The elevon servo in a drone's left wing is screwed to a removable cover in the lower skin. The 0.4 mm skin is too thin for screws, so a frame behind it must hold the cover.

- Opening in the skin: 66 × 66 mm, corners 4.5 mm, in a gently curved surface.
- Cover 0.8 mm thick along its edge, to lie flush. Its middle, 57.2 mm square, is 1.4 mm thick except within 4.1 mm of each screw's axis, and must fit inside the frame.
- Four 2.2 × 6.5 mm tapping screws on a 57 mm square, centred. Round them the cover has bosses 6.6 mm across, which end about 1.3 mm inside the wing's outer surface.
- Two ribs stand 6 mm outside the opening, one on its inboard and one on its outboard side, and can take load.
- Leave at least 55 × 55 mm clear for the servo, except round the screws in the corners.
- At stall the servo pushes with 86 N along the wing's chord.
- 40 a year.

The frame has to match a curved skin on one side and hold screws on the other. Printed in PA12, it does both in one piece, and tapping screws hold directly in the nylon.

It is a ring about 78 mm square outside and 58 mm inside. That reaches to 0.15 mm from each rib, so glue joins it there as well as to the skin. The servo's force then goes into the ribs, and not just into 0.4 mm sheet.

Under the skin the ring is 2.1 mm thick. Inside the opening it steps back to 0.8 mm below the outer surface, and this 4 mm ledge lets the cover lie flush.

At each corner a post, 7.6 mm across and 6 mm high, has a 1.7 mm pilot hole. A 7.2 mm recess below it clears the cover's boss. At stall the four screws share 86 N, on average about 22 N each.

The model, in CadQuery:

```python
"""Servo frame left, where it sits in the aircraft: x from the middle toward the left tip, y aft from the nose, z up from the wing's chord plane. The opening's middle is at x = 663, y = 759."""

import math
from functools import cache
import cadquery as cq

PLY, THIN_PLY = 3, 2
TAPPING_PILOT = 1.7
THIN_WALL = 0.8
ROOT_X, TIP_X = 180, 930
LEAD_Y, LEAD_SWEEP = 200, 29
TRAIL_Y, TRAIL_SWEEP = 718, 15
ROOT_CREST, TIP_CREST = (28, 25), (14, 10)  # above and below the chord plane
FLAP, KNEE, EDGE = 50, 5, 0.9  # elevon's chord; half thickness at the hinge and at the trailing edge
SKIN = 0.4
RIB_X = (ROOT_X + PLY / 2, 245, 345, 480, 623, 703, 815, TIP_X - PLY / 2)
BAY, BAY_SCREW = (630, 696, 726, 792), 4.5  # servo opening in the lower skin


def tan(angle):
    return math.tan(math.radians(angle))


def cos(angle):
    return math.cos(math.radians(angle))


def mix(a, b, share):
    return a + (b - a) * share


def lead(x):
    return LEAD_Y + x * tan(LEAD_SWEEP)


def trail(x):
    return TRAIL_Y + x * tan(TRAIL_SWEEP)


def along_span(x):
    return (x - ROOT_X) / (TIP_X - ROOT_X)


def flank(front, back, crest, inset=0.0, tail=0.0, flap=FLAP, knee=KNEE):
    """One side of an aerofoil as (y, height) from its nose: a curve to the hinge, then a straight to tail short of the trailing edge."""
    length, slope = back - front - flap, (knee - EDGE) / flap
    poles = [(front + u * length, h) for u, h in ((0, 0), (0, 0.55 * crest), (0.12, 1.3 * crest), (0.5, 1.22 * crest), (0.85, knee + 0.15 * length * slope), (1, knee))]
    rates = [(b[0] - a[0], b[1] - a[1]) for a, b in zip(poles, poles[1:])]
    curve = lambda ps, t: [sum(p[k] * math.comb(len(ps) - 1, i) * t**i * (1 - t) ** (len(ps) - 1 - i) for i, p in enumerate(ps)) for k in (0, 1)]
    spots = [(curve(poles, k / 12), curve(rates, k / 12)) for k in range(13)]
    spots += [((back - d, EDGE + d * slope), rates[-1]) for d in (mix(flap, tail, 0.55), tail)]
    out = []
    for (y, h), (dy, dh) in spots:
        depth = inset * math.hypot(dy, dh / cos(LEAD_SWEEP)) / (dy * dy + dh * dh)
        out.append((y + dh * depth, h - dy * depth))
    return out


def smooth(points):
    return cq.Edge.makeSpline(points, parameters=list(range(len(points))))


def aerofoil(upper, lower, put):
    """A closed section from two flanks; put turns (y, height) into a point."""
    points = [put(y, h) for y, h in upper[::-1]] + [put(y, -h) for y, h in lower[1:]]
    return cq.Wire.assembleEdges([smooth(points), cq.Edge.makeLine(points[-1], points[0])])


def wing_flanks(x, inset=0.0, tail=0.0):
    """The panel's upper and lower flank at x, ruled between root and tip."""
    ends = [[flank(lead(at), trail(at), h, inset, tail) for h in crest] for at, crest in ((ROOT_X, ROOT_CREST), (TIP_X, TIP_CREST))]
    return [[(mix(a[0], b[0], along_span(x)), mix(a[1], b[1], along_span(x))) for a, b in zip(root, tip)] for root, tip in zip(*ends)]


def wing_section(x, inset=0.0, tail=0.0):
    return aerofoil(*wing_flanks(x, inset, tail), lambda y, z: cq.Vector(x, y, z))


@cache
def panel(inset=0.0):
    """The left wing panel, drawn in by inset."""
    tail = max(14 * inset - 4, 0)
    return cq.Solid.makeLoft([wing_section(x, inset, tail) for x in (ROOT_X - 20, TIP_X + 20)], True)


def depth(x, y):
    """The lowest and highest z of the panel at x, y."""
    line = cq.Edge.makeLine(cq.Vector(x, y, -100), cq.Vector(x, y, 100))
    return sorted(v.Z for v in line.intersect(panel()).Vertices())


def bay_prism(grow):
    return (
        cq.Workplane("XY", origin=(sum(BAY[:2]) / 2, sum(BAY[2:]) / 2, 0))
        .rect(BAY[1] - BAY[0] + 2 * grow, BAY[3] - BAY[2] + 2 * grow)
        .extrude(-20)
        .edges("|Z")
        .fillet(max(BAY_SCREW + grow, 1))
    )


def bay_screws():
    """Seats of the servo cover's screws."""
    return [(x, y, round(depth(x, y)[0] - 0.5, 1)) for x in (BAY[0] + BAY_SCREW, BAY[1] - BAY_SCREW) for y in (BAY[2] + BAY_SCREW, BAY[3] - BAY_SCREW)]


frame = (
    cq.Workplane(obj=panel(SKIN + 0.1))
    .intersect(bay_prism(BAY[0] - RIB_X[4] - THIN_PLY / 2 - 0.15))
    .cut(panel(THIN_WALL + 1.8))
    .cut(bay_prism(-4))
    .cut(bay_prism(0).cut(panel(THIN_WALL)))
)
for x, y, z in bay_screws():
    seat = cq.Workplane("XY", origin=(x, y, z + 1.8))
    frame = (
        frame.union(seat.circle(3.8).extrude(6))
        .cut(seat.circle(3.6).extrude(-4))
        .cut(seat.circle(TAPPING_PILOT / 2).extrude(10, both=True))
    )

result = frame
```
